- The face on a grapple's tine that meets the opening stop.
- It belongs between the tine's two side plates, whose inner faces are 120 mm apart. Each plate is 12 mm thick, with a straight edge toward the stop.
- Measured along that edge from the hinge: a rubber buffer lies from 53 to 103 mm, and a steel bar 144 mm long from 112.5 to 137.5 mm.
- The rubber is met first and squeezed by 5 mm; then the tine rests on the bar.
- Force on the bar: 64 kN at each full opening, 96 kN at worst.
- Wet refuse and grit get between the faces.
- Make 72 a year.

Without this plate only two 12 mm edges would meet the rubber, and they would cut into it. The plate fills the space between them: 120 mm wide, and from 50 to 145 mm along the edge, so it covers both buffer and bar.

It is 20 mm S355, laser cut and welded in. Its face is flush with the side plates' edges. The bar is as long as the tine is wide, so plate and edges land on it together and share the load.

A fillet weld on the striking side would stand proud and hit the bar first. Both sides therefore have an 8 mm bevel on that face, and the weld is filled in and ground flat. If the plate took all 96 kN, the two seams would average 96,000 / (2 × 95 × 8) = 63 MPa. The bar lies toward one end, so the seams work harder there.

The part in build123d (millimetres):

```python
"""Strike plate. Its striking face lies on z = 0, with a weld groove along each web (side plate).

x runs along the webs' edges, and x = 0 lies 50 from the hinge; z points into the tine.
"""

from build123d import *

SPINE_HALF = 72
WEB_T = 12
WEB_IN = SPINE_HALF - WEB_T
BEVEL = 8
STRIKE_T, STRIKE_SPAN = 20, (50, 145)  # the span is measured from the hinge along the webs' straight edges, and covers buffer and stop bar


def strike_plate_blank():
    with BuildPart() as p:
        Box(STRIKE_SPAN[1] - STRIKE_SPAN[0], 2 * WEB_IN, STRIKE_T, align=(Align.MIN, Align.CENTER, Align.MIN))
    return p.part


with BuildPart() as p:
    add(strike_plate_blank())
    chamfer(p.edges().filter_by(Axis.X).group_by(Axis.Z)[0], BEVEL)

result = p.part
```
